The lower, fixed body of a log grapple's rotator holds one bearing of the turning shaft and closes the oil motor above it; 300 are needed a year. Measured down from its top face, on which the motor's hardened rotors slide, the shaft is 65 mm in diameter from 6 to 15 mm and needs a 300 bar seal of 65 × 76 × 4.2 mm there; a taper bearing's 110 mm cup has its back at 18 mm; a 90 × 110 × 12 mm dirt seal follows; and a 100 mm shoulder of the shaft turns at 58 mm. A 168 mm ring sits on top, held by eight M10 screws put in from below and two 8 mm dowels on a 150 mm circle, with a 130 × 2 mm O-ring between; the bearing takes 53 kN sideways, runs outside the oil and must be greased from outside in mud and rain.

Ductile iron suits both duties. It is tough enough for the bearing load, and its graphite helps the hardened rotors slide. The part is turned from continuous-cast tube with all seats in one chucking, so bearing, seal and shaft share one axis. The top face is ground last.

One bore takes both the cup and the dirt seal, since both measure 110 mm. It is 0.05 mm under size, to grip the cup. The body is 56 mm high and clears the turning shoulder by 2 mm.

Behind the cup, a 100 mm room, 3 mm deep, receives grease from a side nipple through a 4 mm hole. Grease then passes through the bearing toward the dirt seal.

Outside, a cone narrows the body from 168 to 124 mm at the foot. The screw heads sit in 17 mm pockets cut up through this cone, 22 mm below the top face. The O-ring groove is 1.5 mm deep for its 2 mm cord.

The part in CadQuery (millimetres):

```python
"""Bearing housing. z = 0 is its foot; the top face, from which the brief measures down, is at z = 56.
That face is ground in one plane, for the 168 mm ring and the motor's rotors.
HOUSING_Z, STATOR_Z, SHAFT_SEAL_Z, LOWER_SEAT and TIE_SEAT are heights in the whole rotator, 66 more than here."""

import math
import cadquery as cq


def polar(radius, angle):
    return radius * math.cos(math.radians(angle)), radius * math.sin(math.radians(angle))


def tan(angle):
    return math.tan(math.radians(angle))


M8_FINE = (8, 1, 7)
DRILL_POINT = 140
NIPPLE_THREAD, GREASE_WAY_D = 8, 4
HOUSING_Z = 66
STATOR_Z = 122
BODY_D = 168
HOUSING_FOOT_D = 124
HOUSING_CONE = 36
HOUSING_H = STATOR_Z - HOUSING_Z
LOWER_BEARING = (70, 110, 25, 25, 19, 1.5, 9.6, 26, 16.2, 14.6, -161, 178.5)  # ISO 355, 32014
LOWER_SEAT = 104
CUP_GRIP = 0.05
LOWER_ROOM_D = 100
LOWER_ROOM = 3
HOUSING_NIPPLE, HOUSING_NIPPLE_SEAT = 180, 83
SEAL_LAND_D, SHAFT_PLAY, SHAFT_SEAL_Z, SHAFT_SEAL_WALL, SHAFT_SEAL_W = 65, 0.3, 111, 5.5, 4.2
CORD_W = 2.6
CORD_DEEP = 1.5
BODY_RING = 130
TIES = 8
TIE_R = 75
TIE_SEAT = 100
TIE_HOLE = 11
TIE_POCKET_D = 17
DOWEL, DOWEL_IN = (8, 80), 15


def drilled(d, depth, thread=None, thread_depth=0):
    """A hole down from z = 0 that ends in the drill's point, tapped at its mouth if a thread is given."""
    mouth = [(thread / 2, 0), (thread / 2, -thread_depth), (d / 2, -thread_depth)] if thread else [(d / 2, 0)]
    return (
        cq.Workplane("XZ")
        .polyline([(0, 0), *mouth, (d / 2, -depth), (0, -depth - d / 2 / tan(DRILL_POINT / 2))])
        .close()
        .revolve(360, (0, 0), (0, 1))
    )


def tapped(size, thread_depth, depth):
    return drilled(size[2], depth, size[0], thread_depth)


def radial(angle, r, z):
    """A plane on a round piece that looks outward."""
    return cq.Plane(origin=(*polar(r, angle), z), xDir=(0, 0, 1), normal=(*polar(1, angle), 0))


def band(inside, outside, z, width):
    """A ring of rectangular section: a groove, or what lies in one."""
    return cq.Workplane("XY", origin=(0, 0, z)).circle(outside / 2).circle(inside / 2).extrude(width)


TIE_AT = [polar(TIE_R, 360 * (k + 0.5) / TIES) for k in range(TIES)]
DOWEL_AT = [polar(TIE_R, 90), polar(TIE_R, 270)]
GREASE_PORT = radial(HOUSING_NIPPLE, HOUSING_NIPPLE_SEAT, LOWER_SEAT + LOWER_ROOM - HOUSING_Z)
GREASE_WAY_L, GREASE_FACE_D = HOUSING_NIPPLE_SEAT - LOWER_ROOM_D / 2 + 2, 13

r, land, cup, room = BODY_D / 2, (SEAL_LAND_D + SHAFT_PLAY) / 2, (LOWER_BEARING[1] - CUP_GRIP) / 2, LOWER_ROOM_D / 2
seat = LOWER_SEAT - HOUSING_Z
roof = seat + LOWER_ROOM
housing = (
    cq.Workplane("XZ")
    .polyline([
        (cup + 0.5, 0), (HOUSING_FOOT_D / 2, 0), (r, HOUSING_CONE), (r, HOUSING_H - 1), (r - 1, HOUSING_H), (land + 0.3, HOUSING_H), (land, HOUSING_H - 0.3),
        (land, roof + 0.5), (land + 0.5, roof), (room, roof), (room, seat), (cup, seat), (cup, 1.5),
    ])
    .close()
    .revolve(360, (0, 0), (0, 1))
    .cut(band(SEAL_LAND_D, SEAL_LAND_D + 2 * SHAFT_SEAL_WALL, SHAFT_SEAL_Z - HOUSING_Z, SHAFT_SEAL_W))
    .cut(band(BODY_RING, BODY_RING + 2 * CORD_W, HOUSING_H - CORD_DEEP, CORD_DEEP))
    .cut(cq.Workplane("XY").pushPoints(TIE_AT).circle(TIE_HOLE / 2).extrude(HOUSING_H))
    .cut(cq.Workplane("XY").pushPoints(TIE_AT).circle(TIE_POCKET_D / 2).extrude(TIE_SEAT - HOUSING_Z))
)
for x, y in DOWEL_AT:
    housing = housing.cut(drilled(DOWEL[0], DOWEL_IN + 2).translate((x, y, HOUSING_H)))

# the lower bearing lies outside the oil, and is greased
port = cq.Location(GREASE_PORT)
housing = (
    housing
    .cut(cq.Workplane(GREASE_PORT).circle(GREASE_FACE_D / 2).extrude(r))
    .cut(cq.Workplane(obj=tapped(M8_FINE, NIPPLE_THREAD, NIPPLE_THREAD + 2).val().moved(port)))
    .cut(cq.Workplane(obj=drilled(GREASE_WAY_D, GREASE_WAY_L).val().moved(port)))
)

result = housing
```
